In a toy robot's gear case this shaft carries a pressed-on gear wheel and, in front of the case, a pressed-on crank, both of acetal. Measured forward from the floor of the blind rear bearing, that bearing runs from 0 to 7.8 mm, the wheel from 8.0 to 14.6, the front bearing from 14.8 to 19.0 and the crank from 19.1 to 23.3. Bearings and bores will be made to suit the shaft. It turns at 25 rpm in grease. At worst the crank pin is loaded across the axis with 30 N, 29 mm from the datum and 5 mm off centre. The yearly need is 200,000.

Bending decides the diameter. The 30 N acts 10 mm in front of the front bearing, so the moment there is 300 N mm. At 2.5 mm across this gives 32 × 300 / (π × 2.5³) = 196 MPa. The crank's 150 N mm of torque adds 49 MPa of shear, which makes 213 MPa together. At 2 mm the bending would be 382 MPa, about where soft drawn steel starts to yield.

The rod needs no shoulders, because both pressed parts can be set to depth by a fixture. It is cut from cold-heading steel wire, and its ends are formed with 0.3 mm chamfers that lead into the wheel and the crank. There is almost no waste and no turning.

A smooth rod wouldn't keep its hold on the crank. With 0.06 mm of interference the acetal grips it at about 35 MPa, which over 3.8 mm and at a friction of 0.2 holds 35 × π × 2.5² / 2 × 3.8 × 0.2 = 260 N mm when new. Acetal creeps, and with a third of the grip left that is 87 N mm, against the 150 needed. So the rod has two rolled straight knurls, 2.6 mm across, from 9 to 14 mm and from 19.6 to 22.8 mm from the datum, for bores of 2.47 mm. The front one still passes through a bearing bored to 2.62 mm. The wheel is pressed on from the rear, so that the crank's knurl doesn't score its bore.

Each knurl has 24 ridges, which stand 0.05 mm above the rod and bear sideways on the acetal. In the crank the 150 N mm presses them against it with 150 / 1.275 / (24 × 0.05 × 3.2) = 31 MPa, about half of the 65 at which acetal yields. Their flanks slope at 45°, so they also push the crank outward with 118 N, or 4.7 MPa round the rod, but that widens its bore by only about 0.01 mm. The wheel's knurl is longer and bears less. In the grooves between the ridges the rod is 2.4 mm across. Where the front knurl starts, the moment is 282 N mm, and with the torque that makes 229 MPa, still well below yield.

The length is 23 mm. The rod starts just clear of the blind bearing's floor and ends 0.1 mm inside the crank's front face, so the crank is gripped over nearly its whole depth.

The model, in CadQuery:

```python
"""Crank shaft, pointing forward along z. Its rear end is at z = 0, 0.2 mm in front of the blind bearing's floor."""

import cadquery as cq

SHAFT_D = 2.5
CRANK_SHAFT_L = 23
KNURLS = [(8.8, 13.8), (19.4, 22.6)]  # foot and top of each, in the wheel and in the crank
KNURL_RIDGES, KNURL_RISE = 24, 0.05  # the grooves between the ridges are as deep as the ridges are high


def shaft_profile(foot, *steps):
    """Radius and height of a shaft with chamfered ends. Each step: its diameter, and the height up to which it runs."""
    point, heights = 0.3, [foot, *(z for _, z in steps)]
    (r0, z0), *middle, (r1, z1) = [(d / 2, z) for (d, top), bottom in zip(steps, heights) for z in (bottom, top)]
    return [(0, z0), (r0 - point, z0), (r0, z0 + point), *middle, (r1, z1 - point), (r1 - point, z1), (0, z1)]


def rod_profile(d, length):
    return shaft_profile(0, (d, length))


points = rod_profile(SHAFT_D, CRANK_SHAFT_L)

part = cq.Workplane("XZ").polyline(points).close().revolve(360, (0, 0, 0), (0, 1, 0))

for foot, top in KNURLS:
    for way, start in ((1, 0), (-1, 180 / KNURL_RIDGES)):  # ridges, then grooves
        near, far, half = SHAFT_D / 2 - way * KNURL_RISE, SHAFT_D / 2 + way * KNURL_RISE, 2 * way * KNURL_RISE
        tooth = (
            cq.Workplane("XY", origin=(0, 0, foot))
            .polyline([(near, -half), (far, 0), (near, half)])
            .close()
            .extrude(top - foot)
            .val()
        )
        teeth = cq.Workplane("XY").polarArray(0, start, 360, KNURL_RIDGES).eachpoint(lambda loc: tooth.moved(loc))
        part = part.union(teeth) if way > 0 else part.cut(teeth)

result = part
```
